A pawl keeps a spring-charging drive from running back, and it swings on this part through 8°. Two plates carry it: depths run from the front plate's outer face, the front plate fills 0 to 6 mm with an 11 mm bore, the rear plate 76 to 82 mm with a 10 mm bore. The pawl is 8 mm thick with a 10 mm bore, and must stay between 60 and 68 mm deep to meet its ratchet wheel, which loads it with up to 0.7 kN. Parts and wires leave 15 mm of radius free, except behind the pawl: there its return spring, 7 mm across, passes with its middle 11 mm from this part's axis and 72.2 mm deep. Yearly need: 2,000. It is greased once, at assembly, and works indoors.

With 0.7 kN acting 15 mm from the middle of the rear plate, both plates should share the load, so the part spans them. I turn it from C45 bar and zinc it.

The front end is a press seat of 11.03 mm. Behind it a 14 mm body runs from the front plate to 59.9 mm, where its shoulder locates the pawl. The rest is a 9.95 mm journal, which carries the pawl and slides into the rear plate's bore, so the rear plate goes on last without force.

Bending under the pawl is 700 × 15 × 61 / 76 = 8.4 N m, or about 87 MPa in the journal, well within C45. A circlip groove at 68.1 mm holds the pawl from behind; with the shoulder it leaves 0.1 mm of play on each side.

The model, in FreeCAD:

```python
"""Pawl pillar. z = 0 is the front plate's outer face; depths run toward -z."""

import math
import FreeCAD as App
import Part
from FreeCAD import Vector

PLATE, GAP = 6, 70
REAR_BACK = -2 * PLATE - GAP
TIGHT = 0.03
RUN = 0.05
CIRCLIPS = {10: (1, 3.3, 1.8, 1.5, 9.6), 12: (1, 3.3, 1.8, 1.7, 11.5), 20: (1.2, 4, 2.6, 2, 19), 22: (1.2, 4.2, 2.8, 2, 21), 25: (1.2, 4.4, 3, 2, 23.9)}  # DIN 471: thickness, lug, back, hole, groove
HOLD_PAWL_H = -68
LEVER_T = 8
PAWL_PILLAR_SEAT = 11
PIVOT_D = 10


def profile(*points):
    """Half section (radius, z) to revolve."""
    corners = [Vector(r, 0, z) for r, z in points]
    return Part.Face(Part.makePolygon(corners + corners[:1]))


def stepped(start, *steps, edge=0.5):
    """Half section of a turned piece: from z = start, (diameter, to z) for each step; both ends chamfered."""
    rise = math.copysign(edge, steps[-1][1] - start)
    points, z = [], start
    for d, end in steps:
        points += [(d / 2, z), (d / 2, end)]
        z = end
    points = [(points[0][0] - edge, start), (points[0][0], start + rise), *points[1:-1], (points[-1][0], z - rise), (points[-1][0] - edge, z)]
    return profile((0, start), *points, (0, z))


def groove(shape, d, width, middle):
    """Groove round z, down to diameter d."""
    base = Vector(0, 0, middle - width / 2)
    ring = Part.makeCylinder(d / 2 + 6, width, base).cut(Part.makeCylinder(d / 2, width, base))
    return shape.cut(ring)


def circlip_groove(shape, size, face):
    """For a circlip that bears on the rear side of the face at that height."""
    return groove(shape, CIRCLIPS[size][4], CIRCLIPS[size][0] + 0.1, face - CIRCLIPS[size][0] / 2 - 0.05)


section = stepped(0, (PAWL_PILLAR_SEAT + TIGHT, -PLATE), (14, HOLD_PAWL_H + LEVER_T + 0.1), (PIVOT_D - RUN, REAR_BACK))
pillar = section.revolve(Vector(0, 0, 0), Vector(0, 0, 1), 360)
pillar = circlip_groove(pillar, 10, HOLD_PAWL_H - 0.1)

result = pillar
Part.show(result)
```
